- Closes the top of a fuse tube, clamps the fuse link's head and passes 100 A to a sprung contact.
- Datum: the top face of the tube's neck.
- Neck: M24 × 1.5, threaded 11 mm down from the datum. A collar 27 mm across begins 14 mm down.
- Link head: a disc 19 mm across and 2.5 mm thick, lying on the neck.
- Contact: a strip with a socket facing down, 17 mm wide at the mouth, 11 mm at the floor and 3 mm deep, with 45° walls. The floor must rest on the cap 15.5 mm above the datum, with about 70 N.
- The cap slides under the strip and snaps into the socket at each closing.
- It must hold the gas blast of a fault, and come off by hand to change the link.
- Outdoors. Annual need: 20,000.

Everything here is round, carries current and is unscrewed by hand, so the cap is turned from free-cutting brass bar and silvered.

The thread is bored from below to a floor 14 mm deep. That floor presses the link's head onto the neck while the mouth is still 2.5 mm clear of the collar, so the link is always what gets clamped. About 10.5 mm of thread engages, seven turns, to hold against the blast. A 3 mm relief at the floor lets the threading tool run out, and leaves a wall of 2.8 mm.

The grip is 30 mm across and 16 mm high, to suit gloved fingers. Above it the cap narrows to a solid crown of 21 mm. The crown's top is a flat of 10.6 mm with 45° shoulders. They match the socket's walls with 0.2 mm to spare, and lift the strip as the cap slides under it. Overall height is 27 mm, which puts the flat 15.5 mm above the neck.

CAD program (build123d, mm):

```python
"""Cap, upright. z = 0 is its mouth, 11.5 mm below the neck's top face.

PIVOT_Z, CAP_TOP, TOP_FERRULE_Z and LINK_Z (the neck's top face) are heights from the middle of the cutout's insulator.
"""

from build123d import *

PIVOT_Z = -203
HOLDER_L = 374
CAP_TOP = PIVOT_Z + HOLDER_L
TOP_FERRULE_Z = 105
NECK_D = 24
NECK_H = 50.5
RELIEF_L = 3
CAP_D, CAP_H, CAP_GRIP, CROWN_D, CROWN_TOP_D, CROWN_Z = 30, 27, 16, 21, 10.6, 20
BUTTON_T = 2.5
LINK_Z = TOP_FERRULE_Z + NECK_H
CAP_DEPTH = LINK_Z + BUTTON_T - (CAP_TOP - CAP_H)


def rounded(corners):
    """A face from corners (u, v) or (u, v, radius)."""
    with BuildSketch(mode=Mode.PRIVATE) as outline:
        with BuildLine():
            Polyline([c[:2] for c in corners], close=True)
        make_face()
        for u, v, radius in [c for c in corners if c[2:] and c[2]]:
            fillet(outline.vertices().sort_by_distance((u, v, 0))[0], radius)
    return outline.sketch


CAP_OUTSIDE = [(CAP_D / 2 - 0.8, 0), (CAP_D / 2, 0.8), (CAP_D / 2, CAP_GRIP), (CROWN_D / 2, CROWN_Z), (CROWN_D / 2, CAP_H - (CROWN_D - CROWN_TOP_D) / 2), (CROWN_TOP_D / 2, CAP_H)]

r, relief = NECK_D / 2, CAP_DEPTH - RELIEF_L
with BuildPart() as cap:
    with BuildSketch(Plane.XZ):
        add(rounded([*CAP_OUTSIDE, (0, CAP_H), (0, CAP_DEPTH), (r + 0.2, CAP_DEPTH), (r + 0.2, relief), (r, relief), (r, 0)]))
    revolve(axis=Axis.Z)

result = cap.part
```
